A greased gear case in a rotary table is closed by a flat steel motor plate, and the joint must not weep grease.

The seal lies in a recess milled in the iron housing. The recess follows two overlapping circles with centres 59 mm apart. Its outer wall has radii of 71 and 34 mm; its inner edge, open to the gear case, has radii of 65 and 28. It is 1.6 mm deep. The plate lands metal to metal on the housing around it, and may be shifted up to 0.5 mm sideways while the gears are set. There is no pressure beyond splash. Allow for 60 a year, with no money for a die.

Nitrile stands up to grease, and a laser cuts it from sheet with no die.

The gasket is a closed band that follows both circles. It is 2 mm thick in a 1.6 mm recess, so the plate squeezes it by 0.4 mm, or 20%, and then stops on metal. The squeeze therefore does not depend on how hard the screws are pulled.

Squeezed rubber needs somewhere to go. The band is 4 mm wide in a 6 mm recess: 8 mm² of rubber in 9.6 mm² of room. It lies 0.2 mm from the outer wall, which locates it, and leaves 1.8 mm free on the side of the gear case.

CAD program (CadQuery, mm):

```python
"""Gear case gasket."""

import cadquery as cq

WORM_Z = 152
ECCENTRIC = 3
CARRIER_Z = WORM_Z - ECCENTRIC
GEAR_MODULE = 1
PINION_TEETH = 31
GEAR_TEETH = 93
MOTOR_Z = WORM_Z - GEAR_MODULE * (PINION_TEETH + GEAR_TEETH) / 2
GEAR_ROOM_D, PINION_ROOM_D = 130, 56
CASE_ROOMS = [(GEAR_ROOM_D, CARRIER_Z), (PINION_ROOM_D, MOTOR_Z)]
CASE_GASKET_W = 4
CASE_GASKET_T = 2
CASE_RECESS_W = 6

gasket = cq.Workplane("XY")
for width, combine in ((0, True), (CASE_GASKET_W, "cut")):
    for d, z in CASE_ROOMS:
        gasket = (
            gasket.moveTo(0, z - CARRIER_Z)
            .circle(d / 2 + CASE_RECESS_W - 0.2 - width)
            .extrude(CASE_GASKET_T, combine=combine)
        )

result = gasket
```
